Design the hub of a pallet carrier's drive wheel, 2,000 a year. It screws to a gear unit's output flange: a flat face 72 mm across, a 30 mm pilot standing 4 mm proud, and six M8 threads on a 52 mm circle. Behind that face the gear unit's nose is 90 mm in diameter.

The hub carries a bonded polyurethane tread, 170 mm inside, 200 mm outside and 60 mm wide, whose middle lies 3 mm behind the flange face so that the load falls over the bearings. Screw heads stand 50 mm behind the face, and a side wall 54 mm in front. The wheel bears 2.1 kN at rest and 6 kN on an obstacle, and transmits 98 Nm at peak. The floor is dry and indoors. Every kilogram counts a little; cost counts more.

The tread sits almost centred over the flange, so the hub becomes a rim with a web near its middle and a deep hollow behind for the gear unit's nose.

A356 in a gravity die suits 2,000 a year: the hollows come out of the mould, and only the rim, faces and pilot bore are turned. The die opens both ways from the web, so both hollows have 3 degrees of draft. The rim is 8 mm thick at its edges and grows toward the web.

The web is 8 mm thick and swells to a 12 mm pad, 80 mm across, where the flange and screw heads press. Its middle is only 9 mm from the tread's, so 6 kN bends it with just 54 Nm. The peak torque puts 98 / (6 x 0.026) = 630 N on each M8 screw, which friction carries.

The 30 mm bore has a lead-in for the pilot. The six holes are drilled in a jig.

CAD program (build123d, mm):

```python
"""Wheel hub. z = 0 is the rim's edge on the gear unit's side, and z points away from the gear unit; the flange face lies at z = 33."""

import math
from build123d import *

def sin(a):
    return math.sin(math.radians(a))


def cos(a):
    return math.cos(math.radians(a))


def tan(a):
    return math.tan(math.radians(a))


def polar(r, a, centre=(0, 0)):
    return centre[0] + r * cos(a), centre[1] + r * sin(a)


def circle_of(d, count, start=0, centre=(0, 0)):
    return [polar(d / 2, start + 360 * k / count, centre) for k in range(count)]


CLEAR = {3: 3.4, 4: 4.5, 5: 5.5, 6: 6.6, 8: 9, 10: 11}  # ISO 273 medium
LEAD_IN = 0.5
WHEEL_W = 60
WHEEL_X = 325
RIM_D = 170
RIM_T = 8
WEB_T = 12
PILOT_D, WHEEL_BOLTS = 30, circle_of(52, 6)
ROCKER_X = 290
HUB_FACE = 68


def outline(*corners, mode=Mode.ADD):
    """Draws a polygon in the open sketch; a corner (x, y, r) is rounded."""
    with BuildSketch(mode=Mode.PRIVATE) as shape:
        points = [c[:2] for c in corners]
        area = sum(a[0] * b[1] - a[1] * b[0] for a, b in zip(points, points[1:] + points[:1]))
        Polygon(*(points if area > 0 else points[::-1]), align=None)
        for x, y, r in (c for c in corners if len(c) == 3 and c[2]):
            fillet(shape.vertices().sort_by_distance((x, y, 0))[0], r)
    add(shape.sketch, mode=mode)


def turned(*profile, mode=Mode.ADD):
    """Revolves a profile of (diameter, z) about z."""
    with BuildSketch(Plane.XZ, mode=Mode.PRIVATE) as half:
        outline(*[(p[0] / 2, *p[1:]) for p in profile])
    revolve(half.sketch, Axis.Z, mode=mode)


def rounds(points, d, z0, z1, mode=Mode.ADD):
    with Locations(*[(x, y, (z0 + z1) / 2) for x, y in points]):
        Cylinder(d / 2, abs(z1 - z0), mode=mode)


def holes(points, d, z0, z1):
    rounds(points, d, z0, z1, Mode.SUBTRACT)


WEB_Z = ROCKER_X + HUB_FACE - WHEEL_X


def wheel_casting(stock=0):
    """The hub with its two cast hollows, and stock on the faces that are turned."""
    inside, pad = RIM_D - 2 * RIM_T, 80
    low, high = WEB_Z + 2, WEB_Z + WEB_T - 2
    with BuildPart(mode=Mode.PRIVATE) as hub:
        turned((0, WEB_Z - stock), (pad - 2 * stock, WEB_Z - stock), (pad + 4, low, 3), (inside - 2 * low * tan(3), low, 5), (inside + 2 * stock * tan(3), -stock), (RIM_D + 2 * stock, -stock),
               (RIM_D + 4 * stock, (low + high) / 2), (RIM_D + 2 * stock, WHEEL_W + stock),
               (inside + 2 * stock * tan(3), WHEEL_W + stock), (inside - 2 * (WHEEL_W - high) * tan(3), high, 5), (pad + 4, high, 3), (pad - 2 * stock, high + 2 + stock), (0, high + 2 + stock))
    return hub.part


with BuildPart() as hub:
    add(wheel_casting())
    turned((0, WEB_Z), (PILOT_D + 2 * LEAD_IN, WEB_Z), (PILOT_D, WEB_Z + LEAD_IN), (PILOT_D, WHEEL_W), (0, WHEEL_W), mode=Mode.SUBTRACT)
    holes(WHEEL_BOLTS, CLEAR[8], 0, WHEEL_W)

result = hub.part
```
